On each side of a student-built pool robot, one long member carries a bow wheel's 4.8 mm cross axle, which passes straight through it at x = 0. On the same line a locking block is pinned to its inboard face at x = -8 mm and the stern frame at x = -48 and -56 mm, by 4.8 mm pins that reach 7.9 mm from the joint plane, end in barbs 5.5 mm across over their last 0.8 mm, and have a 6 mm collar, 1.4 mm thick, centred on that plane; students need more such holes every 8 mm forward to x = 56 mm, and the piece must also stack with kit bricks (studs 4.8 x 1.7 mm at 8 mm pitch, layers 9.6 mm high, hole line 5.8 mm above the base, width 7.8 mm). A tug on the tether puts up to 4 N on the axle hole, everything is wet with pool water, and 20,000 are needed a year.

The hole line fixes the length: 15 holes from -56 to 56 mm make a 16-stud brick, 127.8 mm long. I mould it in ABS, which holds the grid's close sizes and stands pool water. The tug is worst at the stern joint, where the pin nearer the axle carries 4 x 56 / 8 = 28 N.

A solid bar would sink as it cools, so the brick is a box with 1.5 mm walls, open at its base. Each 4.9 mm hole runs through a 6.8 mm tube, which leaves 0.95 mm round the pin. Above the hole's middle the tube widens into the roof, so the core draws out of the open side without an undercut. Counterbores of 6.2 x 0.8 mm at both faces take the pins' collars and let their barbs spring out. Posts 3.2 mm thick stand under the holes and fill the gap between two studs of a brick below. Two slides form the fifteen holes.

The part in CadQuery (millimetres):

```python
"""Bow brick."""

import math
import cadquery as cq

PITCH = 8
PLAY = 0.2  # between neighbours on the grid, and in running fits
BEAM = PITCH - PLAY
HOLE_D = 4.9
CBORE_D, CBORE_DEPTH = 6.2, 0.8
DRAFT = 0.6
SLOPE = math.tan(math.radians(DRAFT))
STUD_D = 4.8
STUD_BORE = 3
STUD_H = 1.7
BRICK_HOLES = "o" * 15
BRICK_L = (len(BRICK_HOLES) + 1) * PITCH - PLAY
BRICK_H, BRICK_HOLE_H = 9.6, 5.8
BRICK_WALL, BRICK_TUBE_D, BRICK_POST_D = 1.5, 6.8, 3.2


def pin_hole(length, inner=True):
    """What the kit's pin hole takes out of a piece, along z about the origin; without the inner counterbore it opens into a hollow."""
    step, end = length / 2 - CBORE_DEPTH, length / 2 + CBORE_DEPTH
    outer_half = [
        (HOLE_D / 2, 0),
        (HOLE_D / 2 + step * SLOPE, step),
        (CBORE_D / 2 - CBORE_DEPTH * SLOPE, step),
        (CBORE_D / 2 + CBORE_DEPTH * SLOPE, end),
        (0, end),
    ]
    if inner:
        inner_half = [(x, -y) for x, y in reversed(outer_half[1:])]
    else:
        inner_half = [(0, -length / 2), (HOLE_D / 2, -length / 2)]
    return cq.Workplane("XZ").polyline(inner_half + outer_half).close().revolve(360, (0, 0), (0, 1))


def hole_places(holes, kinds):
    return [(k - (len(holes) - 1) / 2) * PITCH for k, kind in enumerate(holes) if kind in kinds]


holes = cq.Workplane("XY").pushPoints([(x, 0) for x in hole_places(BRICK_HOLES, "o")])

# tube around a pin hole, carried up to the roof, on its post
tube_top = (BRICK_TUBE_D + 0.1) / 2
tube_base = tube_top - BRICK_H / 2 * SLOPE
tube = (
    cq.Workplane("XZ", origin=(0, 0, BRICK_HOLE_H))
    .polyline([(-tube_base, 0), (tube_base, 0), (tube_top, BRICK_H / 2), (-tube_top, BRICK_H / 2)])
    .close()
    .extrude(BEAM, both=True)
    .union(cq.Workplane("XZ", origin=(0, 0, BRICK_HOLE_H)).circle(BRICK_TUBE_D / 2).extrude(BEAM, both=True))
)
post = cq.Solid.makeCone(BRICK_POST_D / 2, BRICK_POST_D / 2 + 0.05, BRICK_HOLE_H, cq.Vector(0, 0, PLAY))

room = (
    cq.Workplane("XY")
    .rect(BRICK_L - 2 * BRICK_WALL, BEAM - 2 * BRICK_WALL)
    .extrude(BRICK_H - BRICK_WALL, taper=DRAFT)
    .cut(holes.eachpoint(lambda loc: tube.val().moved(loc), True))
    .cut(holes.eachpoint(lambda loc: post.moved(loc), True))
)

studs = (
    cq.Workplane("XY", origin=(0, 0, BRICK_H))
    .rarray(PITCH, PITCH, len(BRICK_HOLES) + 1, 1)
    .circle(STUD_D / 2)
    .circle(STUD_BORE / 2)
    .extrude(STUD_H)
)

cross_hole = pin_hole(BEAM).rotate((0, 0, 0), (1, 0, 0), 90).translate((0, 0, BRICK_HOLE_H))

brick = (
    cq.Workplane("XY")
    .rect(BRICK_L, BEAM)
    .extrude(BRICK_H, taper=DRAFT)
    .cut(room)
    .union(studs)
    .cut(holes.eachpoint(lambda loc: cross_hole.val().moved(loc), True))
)

result = brick
```
